One edge of a pool cleaner's outlet grille hooks under the deck, and this part holds the opposite edge down against at most 5 N from the water jet, yet lets the owner free it with a coin. Taking the seat in the grille as zero, the recess there is 18.6 mm across and about 1.4 mm deep, with a hole below it that widens downward from 8.4 to 8.6 mm, and the deck's floor lies from 6 to 8.5 mm down, pierced by a slot of 6.5 × 8.5 mm. It lives in chlorinated water and sunlight, and 40,000 are needed a year.

The deck's slot is longer one way than the other, so a quarter turn can both hold and release. The lock is one acetal moulding, chosen because it has to spring. The grade must be UV-stabilised, since plain acetal chalks and turns brittle in sunlight.

An 18 mm head, 4 mm high, sits in the recess and stands about 2.6 mm above the grille. Below it a 7 mm stem, flattened to 6.3 mm, is split by a slit 3.2 mm wide into two legs. Their barbs span 7.9 mm, start 0.1 mm under the deck's floor, and point across the slot's narrow way. Pushed in, each leg bends 0.7 mm and snaps out. With legs about 1.7 mm thick at the root and 8.1 mm long to the barb, the strain is 1.5 × 1.7 × 0.7 / 8.1² = 2.7 percent, which acetal stands for a moment.

Turned by a quarter, the barbs lie along the 8.5 mm way and pass freely. The stem's corners, 7 mm across, must squeeze through the 6.5 mm slot on the way, so the lock clicks and does not turn by itself. A coin slot crosses the head.

The part in CadQuery (millimetres):

```python
"""Grille lock. A coin-slotted head on a split stem. Its flats click into the deck's slot, and a quarter turn frees its barbs."""

import cadquery as cq

WALL = 2.5
DRAFT = 1
SIDES = (1, -1)
LOCK_D = 18
LOCK_STEM, LOCK_FLATS, LOCK_BARBS, LOCK_SEAT, LOCK_SLIT = 7, 6.3, 7.9, 6, 3.2

under = -LOCK_SEAT - WALL - 0.1
r, barb = LOCK_STEM / 2, LOCK_BARBS / 2

lock = (
    cq.Workplane("XZ")
    .polyline([
        (0, 4), (LOCK_D / 2 - 1, 4), (LOCK_D / 2, 3), (LOCK_D / 2, 0), (r, 0), (r, under),
        (barb, under), (barb, under - 0.5), (r - 0.8, under - 3), (0, under - 3),
    ])
    .close()
    .revolve(360, (0, 0, 0), (0, 1, 0))
)

slit = (
    cq.Workplane("XY", origin=(0, 0, under - 3))
    .rect(LOCK_SLIT, 2 * r + 3)
    .extrude(-0.5 - (under - 3), taper=DRAFT)
)

middle = (LOCK_FLATS + LOCK_D) / 2
flats = (
    cq.Workplane("XY", origin=(0, 0, under))
    .pushPoints([(s * middle, 0) for s in SIDES])
    .rect(LOCK_D, LOCK_D)
    .extrude(-under)
)
barb_flats = (
    cq.Workplane("XY", origin=(0, 0, under - 3))
    .pushPoints([(0, s * middle) for s in SIDES])
    .rect(LOCK_D, LOCK_D)
    .extrude(3 - under)
)

coin_slot = cq.Workplane("XY", origin=(0, 0, 4)).box(1.8, LOCK_D, 2.4)

result = lock.cut(slit).cut(flats).cut(barb_flats).cut(coin_slot)
```
